Needed: the inboard end plate of a hub-motor wheel on an indoor robot. It carries a bearing, keeps mop water out and passes the brake's torque to the wheel. z = 0 is its seat on the rim, positive into the wheel.

- Rim: 112 mm bore, 128 mm outside, six M4 threads on a 120 mm circle.
- Bearing 6004 (20 x 42 x 12) from z = -7 to 5; its outer ring turns with this part.
- Standing axle, 20 mm. Shaft seal 20 x 28 x 4 from z = -12 to -8.
- Brake disc from z = -21 to -15, bore 38.1 mm with two flats 33.1 mm apart; it slides on this part and passes 12 N m.
- Brake housing: ends at z = -9, with a 40 mm hole reaching to z = -24.
- Motor windings begin at z = 5.5.
- Bearing load 250 N.
- Yearly need: 3,000.

Bearing, seal and rim must share one axis, so I turn the part from 6061 bar and cut spigot and both seats in one chucking.

The bearing's outer ring turns under load and would creep in a loose seat, so the seat is 41.984 mm for a press fit. A 34 mm shoulder stops the ring, and the seal sits in a 28 mm bore just behind it.

Between bearing and rim the plate is 8 to 12 mm thick and ends at z = 4, 1.5 mm short of the windings. Outside the rim's bore it thins to a 4 mm flange for the screws. The 111.96 mm spigot centres the rim and has a groove for a 1.5 mm O-ring.

A 38 mm nose reaches through the brake to z = -23. Its two flats, 33 mm apart, drive the disc: 12,000 / (2 x 6.3) = 950 N on each, or about 17 MPa on the loaded half. That is low for 6061.

The model, in build123d:

```python
"""Inner shield. Its seat on the rim is at z = 33 here, so take 33 off for the brief's z; positive is into the wheel in both."""

from collections import namedtuple
from functools import cache
from math import cos, radians, sin, tan
from build123d import *

SIDES = (1, -1)
UP = (0, 0, 1)
RIM_R = 64
RIM_BORE_R = 56
RIM_Z = (33, 77)
HUB_SCREW_R = 60
HUB_SCREWS = 6
INNER_BEARING = 26
SHIELD_NOSE, SHIELD_FLANGE, NOSE_D, NOSE_AF, SPIGOT, SEAL_Z = 10, 29, 38, 33, 4, 21
BRAKE_DISC = (12, 18)


def circle(r, count):
    return [(r * cos(radians(360 * k / count)), r * sin(radians(360 * k / count))) for k in range(count)]


PITCH = {3: 0.5, 4: 0.7, 5: 0.8, 6: 1, 8: 1.25, 12: 1.75}
CLEAR = {3: 3.4, 4: 4.5, 5: 5.5, 6: 6.6, 8: 9}
POINT = tan(radians(20))  # 140 degree drills
Bore = namedtuple("Bore", "at way d depth kind through sink pocket", defaults=("drill", True, 0, None))


def clear(at, way, m, depth, sunk=False, pocket=None):
    return Bore(tuple(at), tuple(way), CLEAR[m], depth, sink=2.24 * m if sunk else 0, pocket=pocket)


def core_size(m):
    return round(m - PITCH[m] + 0.001, 1)


def pilot_depth(bore):
    return bore.depth + 2 * PITCH[bore.d]


@cache
def bore_shape(bore):
    r, deep = bore.d / 2, bore.depth
    if bore.pocket:
        mouth = [(bore.pocket[0] / 2, -1), (bore.pocket[0] / 2, bore.pocket[1]), (r, bore.pocket[1])]
    elif bore.sink:
        mouth = [(bore.sink / 2, -0.5), (bore.sink / 2, 0), (r, bore.sink / 2 - r)]
    else:
        mouth = [(r, -0.5)]
    if bore.through:
        floor = [(r, deep + 0.5), (0, deep + 0.5)]
    elif bore.kind == "tap":
        core = core_size(bore.d) / 2
        floor = [(r, deep), (core, deep), (core, pilot_depth(bore)), (0, pilot_depth(bore) + core * POINT)]
    else:
        floor = [(r, deep), (0, deep + r * POINT)]
    return turned([(0, mouth[0][1]), *mouth, *floor])


def drill(bores):
    """Cuts the holes into the piece that is being built."""
    add([Plane(b.at, z_dir=b.way).location * bore_shape(b._replace(at=None, way=None)) for b in bores], mode=Mode.SUBTRACT)


SHIELD_BORES = [clear((x, y, SHIELD_FLANGE), UP, 4, RIM_Z[0] - SHIELD_FLANGE) for x, y in circle(HUB_SCREW_R, HUB_SCREWS)]


def turned(profile):
    """A body of revolution about z from (radius, z) corners."""
    with BuildPart() as part:
        with BuildSketch(Plane.XZ):
            Polygon(*profile, align=None)
        revolve(axis=Axis.Z)
    return part.part


def ring(outer_d, inner_d, start, end):
    return turned([(inner_d / 2, start), (outer_d / 2, start), (outer_d / 2, end), (inner_d / 2, end)])


def prism(plane, face, length, draft_angle=0):
    """A sketch drawn out along a plane's normal; a positive draft narrows it."""
    with BuildPart() as part:
        extrude(face, length, dir=UP)
        if draft_angle:
            draft([f for f in part.faces() if abs(f.normal_at().Z) < 0.1], Plane.XY, draft_angle)
    return part.part.moved(plane.location)


def oblong(w, h, r=0, at=(0, 0)):
    with BuildSketch() as sketch:
        with Locations(at):
            if 2 * r >= min(w, h):
                SlotOverall(max(w, h), min(w, h), rotation=90 * (h > w))
            elif r:
                RectangleRounded(w, h, r)
            else:
                Rectangle(w, h)
    return sketch.sketch


def spot(x, y, z, way=1):
    return Plane((x, y, z), (1, 0, 0), (0, 0, way))


RUN = 0.04
N7 = 0.008
SPIGOT_R, O_GROOVE = RIM_BORE_R - RUN / 2, (1.2, 2)  # depth and width for a 1.5 cord
O_RING_Z = (RIM_Z[0] + SPIGOT / 2, RIM_Z[1] - SPIGOT / 2)
SHIELD_NEAR = [(NOSE_D / 2 - 0.5, SHIELD_NOSE), (NOSE_D / 2, SHIELD_NOSE + 0.5), (NOSE_D / 2, INNER_BEARING - 1), (26, INNER_BEARING - 1), (40, SHIELD_FLANGE), (RIM_R, SHIELD_FLANGE)]
SHIELD_FAR = [(SPIGOT_R - 0.4, RIM_Z[0] + SPIGOT), (SPIGOT_R, RIM_Z[0] + SPIGOT - 0.4), (SPIGOT_R, RIM_Z[0]), (RIM_R, RIM_Z[0])]
SHIELD_INSIDE = [(21.5, RIM_Z[0] + SPIGOT), (21 - N7, RIM_Z[0] + SPIGOT - 0.5), (21 - N7, INNER_BEARING), (17, INNER_BEARING), (17, INNER_BEARING - 0.5), (14, INNER_BEARING - 0.5), (14, SEAL_Z), (11, SEAL_Z), (11, SHIELD_NOSE)]


def o_groove(z):
    return ring(2 * RIM_BORE_R + 1, 2 * (RIM_BORE_R - O_GROOVE[0]), z - O_GROOVE[1] / 2, z + O_GROOVE[1] / 2)


@cache
def make_inner_shield():
    with BuildPart() as part:
        add(turned([*SHIELD_NEAR, *reversed(SHIELD_FAR), *SHIELD_INSIDE]))
        add(o_groove(O_RING_Z[0]), mode=Mode.SUBTRACT)
        add([prism(spot(0, s * (NOSE_AF / 2 + 5), BRAKE_DISC[1] + 1, -1), oblong(30, 10), 12) for s in SIDES], mode=Mode.SUBTRACT)
        drill(SHIELD_BORES)
    return part.part


result = make_inner_shield()
```
